- Stiff base of a soft horseshoe cushion on a child's toilet seat. It holds the cushion in place and comes off with it for washing, by hand.
- Foam is moulded round its edges and top; its underside lies on the seat's recess floor, which rises 4.5° to the back.
- Datum: the seat's middle line and front hinge line, in the plane of the floor. The horseshoe's centre line runs from (76, 44) through (106, 129) and (104, 182) to (0, 231), and mirrored. The foam is 52 mm wide.
- The floor has six upright round holes, 13.2 mm wide, 7.4 mm deep and open below, at about (±82, 53), (±109, 150) and (±52, 222).
- Load: 735 N, spread by the foam.
- Urine and wash water; 100,000 a year.

The cushion has to hold against a wriggling child yet pull off in an adult's hand, so the catch is ramped both ways and has no square ledge.

The plate is a PP moulding: a strip 32 mm wide and 2.5 mm thick that follows the horseshoe. Its edges widen to 34 mm at the top, and the foam locks under that overhang, since little sticks to PP.

Six hollow pegs, 13 mm across, drop into the holes. On each, two slots free a finger 5 mm wide on the outer side. The finger carries a barb that stands out 0.7 mm and catches about 0.6 mm under the hole's edge. I estimate 9 N to pull one peg and 55 N for all six, to be tested.

All the fingers point straight to the left or right. One slide on each side of the mould forms three barbs and draws before the plate is ejected, so nothing is forced over an undercut.

CAD program (CadQuery, mm):

```python
"""Cushion plate, as it lies in the seat: x from the middle line, y from the hinge line, where the recess floor is at z = 10."""

import math
import cadquery as cq

SIDES = (-1, 1)  # the two slots, beside the finger
WALL = 2.5
PIN_DRAFT = 0.5  # on the pegs, their slots and bores
CUSHION_LINE = [
    (0, 28),
    (22, 28),
    (41, 30),
    (55, 32),
    (65, 35),
    (72, 39),
    (77, 44),
    (81, 51),
    (86, 65),
    (97, 93),
    (106, 128),
    (112, 160),
    (103, 191),
    (76, 216),
    (38, 229),
    (0, 232),
]
BED = cq.Location((0, 0, 10), (1, 0, 0), 4.5)  # floor of the recess, rising to the back
CUSHION_TIP = 0.23  # share of the ring that stays open at the front
PLATE_W, PEG_D, PEG_L, PEG_WALL = 32, 13, 12, 1.2
PEG_GRIP, PEG_FINGER, PEG_SLOT = 8, 5, 1.5  # two slots free a finger on the outer side of each peg
PEG_BARB = 0.7  # on the finger, ramped both ways, so that the cushion pulls off for washing
PLATE_PEGS = (0.02, 0.21, 0.4, 0.6, 0.79, 0.98)  # along the horseshoe


def slope(degrees):
    return math.tan(math.radians(degrees))


def half_ring(guides):
    """The smooth curve that guide points lead, square to the middle plane at both ends."""
    before, after = (-guides[1][0], guides[1][1]), (-guides[-2][0], guides[-2][1])
    points = [cq.Vector(x, y) for x, y in [before, *guides, after]]
    joints = [(a + b * 4 + c) / 6 for a, b, c in zip(points, points[1:], points[2:])]
    spans = zip(joints, points[1:], points[2:], joints[1:])
    return cq.Wire.assembleEdges(
        [cq.Edge.makeBezier([start, (a * 2 + b) / 3, (a + b * 2) / 3, end]) for start, a, b, end in spans]
    )


def cushion_path():
    half = half_ring(CUSHION_LINE)
    points = [half.positionAt(CUSHION_TIP + (1 - CUSHION_TIP) * k / 7) for k in range(8)]
    return cq.Edge.makeSpline(points + [cq.Vector(-p.x, p.y) for p in points[-2::-1]])


def plate_pegs():
    path = cushion_path().moved(BED)
    return [path.positionAt(share) + cq.Vector(0, 0, 0.6) for share in PLATE_PEGS]


def turned(*profile):
    """A round solid about z, from (radius, height) along its outside."""
    points = [(0, profile[0][1]), *profile, (0, profile[-1][1])]
    return cq.Workplane("XZ").polyline(points).close().revolve(360, (0, 0), (0, 1))


def horseshoe(side):
    """A section, given by its right side from bottom to top, swept along the cushion's middle line and turned round its two tips."""
    path = cushion_path()
    start, end = (
        cq.Plane(path.positionAt(t), cq.Vector(0, 0, 1).cross(path.tangentAt(t)), path.tangentAt(t))
        for t in (0, 1)
    )
    section = side + [(-x, y) for x, y in reversed(side)]
    half = [(0, side[0][1]), *side, (0, side[-1][1])]
    binormal = cq.Workplane(obj=path.moved(cq.Location((0, 0, 1))))
    shape = (
        cq.Workplane(start).polyline(section).close().sweep(path, auxSpine=binormal)
        .union(cq.Workplane(start).polyline(half).close().revolve(180, (0, 0), (0, 1)))
        .union(cq.Workplane(end).polyline(half).close().revolve(180, (0, 0), (0, -1)))
    )
    return cq.Workplane(obj=shape.val().moved(BED))


def plate_strip():
    """Its edges overhang, so that the foam locks round them."""
    half = PLATE_W / 2
    return horseshoe([(half, 0), (half + 0.1, 0.8), (half + 1, 1.4), (half + 1.1, WALL)])


neck = PEG_D / 2 - PEG_GRIP * slope(PIN_DRAFT)
crest, ramp = neck + PEG_BARB, -PEG_GRIP - PEG_BARB

# its finger is toward +x
peg = turned((neck, -PEG_GRIP), (crest, ramp), (crest, ramp - 0.4), (neck - 0.4, -PEG_L))
peg = peg.intersect(
    cq.Workplane("XY", origin=(0, 0, -PEG_L)).box(PEG_D, PEG_FINGER + PEG_SLOT, PEG_L, centered=(False, True, False))
)
peg = peg.union(turned((PEG_D / 2, 0), (neck, -PEG_GRIP), (neck - 0.4, -PEG_L)))

tip = PEG_SLOT / 2
root = tip + PEG_L * slope(PIN_DRAFT)
for side in SIDES:
    slot = (
        cq.Workplane("YZ", origin=(0, side * (PEG_FINGER + PEG_SLOT) / 2, -1.2))
        .polyline([(-tip, 0), (tip, 0), (root, -PEG_L), (-root, -PEG_L)])
        .close()
        .extrude(PEG_D)
    )
    peg = peg.cut(slot)

bore = neck - PEG_WALL
peg = peg.cut(turned((bore, -PEG_L), (bore - (PEG_L - 0.5) * slope(PIN_DRAFT), -0.5)))

plate = plate_strip()
for p in plate_pegs():
    plate = plate.union(peg.rotate((0, 0, 0), (0, 0, 1), 180 if p.x < 0 else 0).translate(p))

result = plate
```
